A robot's camera head nods on this cross shaft. From the mid-plane, two 8 mm bore flanged bearings have their outer faces at ±31.1 mm with inner rings 10.6 mm across, a slip hub with an 8 mm bore carries a worm wheel of 50 mm pitch diameter on the mid-plane and has its M5 set screw at +10.5, and the head's two side plates, bored 8.02 mm, stand from 47 to 57 mm on each side with M5 set screws at ±52; all three screws press from above. The hub slips at 6 N m, a person leaning on the head adds up to 85 N on one side plate with the head's weight, and the shaft goes in from the positive side; 120 a year.

Bending is mild. When the hub slips, the worm pushes on the wheel with 6,000/25 = 240 N, midway between bearings whose middles are 57.2 mm apart: 240 × 57.2/4 = 3,430 N mm. The 85 N, 23.4 mm outside one bearing, adds half of its 1,990 N mm there. Together that gives 88 MPa on an 8 mm shaft, and the teeth's sideways push adds little. The full 6 N m adds 60 MPa of shear. The hard spot is the hub's set screw, which must pass 6 N m through a flat 4.8 mm wide. At its edge that means at least 6,000/2.4 = 2,500 N, which would dent soft steel.

So I turn the shaft from 42CrMo4, mill the flats, harden it to 42 HRC and grind it to 7.99 mm, a sliding fit in bearings, hub and plates. Blackening adds only 1 µm.

A 10.5 mm collar from 31.1 to 47 mm does two jobs. It stops the shaft on the positive bearing, where it touches only the inner ring, and it sets the side plate's position.

The three flats lie 3.2 mm from the axis, are 7 mm long and face the same way, so the head lines up with the hub. The grip at the hub's flat still has to be tested at 6 N m.

CAD program (FreeCAD, mm):

```python
"""Tilt shaft. Along z, with z = 0 on the mid-plane and +y up. Its collar stops it on the positive bearing; the set screws of hub and side plates (the cheeks) bear on flats that look toward +y."""

import FreeCAD as App
import Part
from FreeCAD import Vector

LEAD_IN = 0.5
YOKE_W = 60
WHEEL_FACE = 10
SLIP_HUB = (25, 11, 12)
HUB_SET_X = (WHEEL_FACE + SLIP_HUB[1]) / 2
TILT_BEARING = (8, 16, 5)
TILT_FLANGE = (18, 1.1)
CHEEK_X = 47
CHEEK_T = 10
CHEEK_MIDDLE = CHEEK_X + CHEEK_T / 2
TILT_SHAFT_L = 2 * (CHEEK_X + CHEEK_T)
TILT_SPACER_D = 10.5
TILT_FLAT = (3.2, 7)
TILT_FLATS_X = [HUB_SET_X, -CHEEK_MIDDLE, CHEEK_MIDDLE]
TILT_SHAFT_D = TILT_BEARING[0] - 0.01  # a sliding fit in the bearings, the hub and the cheeks
TILT_COLLAR_X = (YOKE_W / 2 + TILT_FLANGE[1], CHEEK_X)

shaft = Part.makeCylinder(TILT_SHAFT_D / 2, TILT_SHAFT_L, Vector(0, 0, -TILT_SHAFT_L / 2))
shaft = shaft.makeChamfer(LEAD_IN, [e for e in shaft.Edges if isinstance(e.Curve, Part.Circle)])
collar = Part.makeCylinder(TILT_SPACER_D / 2, TILT_COLLAR_X[1] - TILT_COLLAR_X[0], Vector(0, 0, TILT_COLLAR_X[0]))
shaft = shaft.fuse(collar).removeSplitter()
for x in TILT_FLATS_X:
    corner = Vector(-TILT_SHAFT_D / 2, TILT_FLAT[0], x - TILT_FLAT[1] / 2)
    shaft = shaft.cut(Part.makeBox(TILT_SHAFT_D, 2, TILT_FLAT[1], corner))

result = shaft
Part.show(result)
```
